- Holds a worm in mesh with its wheel, in the drives that aim a camera head.
- Datum: the wheel's axis is z, and the mounting face is z = 0. The worm runs along y at x = 38, z = 15.
- Wheel: tip radius 31.5 mm, from z = 10 to 20.
- Worm: 18 mm across, 24 mm long. Bearings 8 × 19 × 6 at y = −25 to −19 and 20 to 26, then a 1 mm shim.
- Carrier: 5.5 mm holes at x = 56, y = ±9; 4 mm dowels, standing 7 mm proud, at x = 56, y = −21 and 0.
- A motor plate lies on the end at y = 27, with 4.5 mm holes at x = 56, z = 7 and 23.
- Thrust: 530 N along the worm, both ways.
- Greased, under a sealed cover. 300 a year.

The mesh depends on two bearing seats in line and a true centre distance, so I mill the block from solid 6061 rather than join plates.

It measures 36 × 54 × 30 mm. One 19 mm bore, cut from the open end, makes both seats in a single pass. The 18 mm worm slides in through it. The bore stops at y = −25 and leaves a 2 mm lip round a 16 mm hole. The lip takes thrust one way: 530 N over π × 19 × 2 mm is 4.4 MPa in shear. The shim and motor plate take it the other way.

The worm's room is open towards the wheel and goes right through, so a cutter reaches it from the foot. Its end walls clear the wheel's tips by 0.7 mm. Behind it stands a 12 mm wall, thick enough for two M5 threads and two dowel holes in one row. The dowels set the mesh, and the screws only clamp. Two M4 threads in the end take the plate.

CAD program (CadQuery, mm):

```python
"""Worm block."""

import cadquery as cq

PITCH = {3: 0.5, 4: 0.7, 5: 0.8, 6: 1, 8: 1.25, 12: 1, 16: 1, 20: 1, 22: 1.5, 45: 1.5}  # M12 and over are fine threads
BEARING = {"698": (8, 19, 6), "6812": (60, 78, 10), "6906": (30, 47, 9), "6908": (40, 62, 12), "32004": (20, 42, 15), "32906": (30, 47, 12)}
LEAD_IN = 0.5


def grid(xs, ys):
    return [(x, y) for x in xs for y in ys]


def under(spots):
    """Spots (x, y) as they lie on a plane that looks down."""
    return [(x, -y) for x, y in spots]


DOWEL_D = 4
WORM_M = 1
WORM_D = 16
WHEEL_TEETH = 60
WORM_Z = 15
WORM_X = (WORM_M * WHEEL_TEETH + WORM_D) / 2
WORM_BLOCK, BLOCK_X, WORM_ROOM, WORM_BEARINGS = (36, 54, 30), 26, (50, 19, 4), (-25, 20)
BLOCK_DOWELS = grid((56,), (-21, 0))
BLOCK_SCREWS = grid((56,), (-9, 9))
PLATE_SCREWS = grid((56,), (7, 23))


def holes(piece, plane, spots, d, depth, lead):
    """Holes into the face that lies on plane; lead is the chamfer at their mouths."""
    return piece.copyWorkplane(cq.Workplane(plane)).pushPoints(spots).cskHole(d, d + 2 * lead, 90, depth)


def tapped(piece, plane, spots, m, depth):
    drill = round(m - PITCH[m], 1)
    return piece.copyWorkplane(cq.Workplane(plane)).pushPoints(spots).cboreHole(drill, m, depth, depth + 2.5 * PITCH[m])


long, wide, high = WORM_BLOCK
end = cq.Plane(origin=(0, wide / 2, 0), xDir=(-1, 0, 0), normal=(0, 1, 0))
bottom = cq.Plane(origin=(0, 0, 0), xDir=(1, 0, 0), normal=(0, 0, -1))

room = (
    cq.Workplane("XY")
    .box(WORM_ROOM[0], 2 * WORM_ROOM[1], high, centered=(False, True, False))
    .edges("|Z and >X")
    .fillet(4.5)
)
piece = (
    cq.Workplane("XY", origin=(BLOCK_X, 0, 0))
    .box(long, wide, high, centered=(False, True, False))
    .cut(room)
)
piece = holes(piece, end, [(-WORM_X, WORM_Z)], BEARING["698"][1], wide / 2 - WORM_BEARINGS[0], LEAD_IN)
piece = piece.copyWorkplane(cq.Workplane(end)).pushPoints([(-WORM_X, WORM_Z)]).hole(16, wide)
piece = tapped(piece, end, [(-x, z) for x, z in PLATE_SCREWS], 4, 8.5)
piece = tapped(piece, bottom, under(BLOCK_SCREWS), 5, 12.5)
piece = holes(piece, bottom, under(BLOCK_DOWELS), DOWEL_D + 0.03, 9, 0.3)

result = piece
```
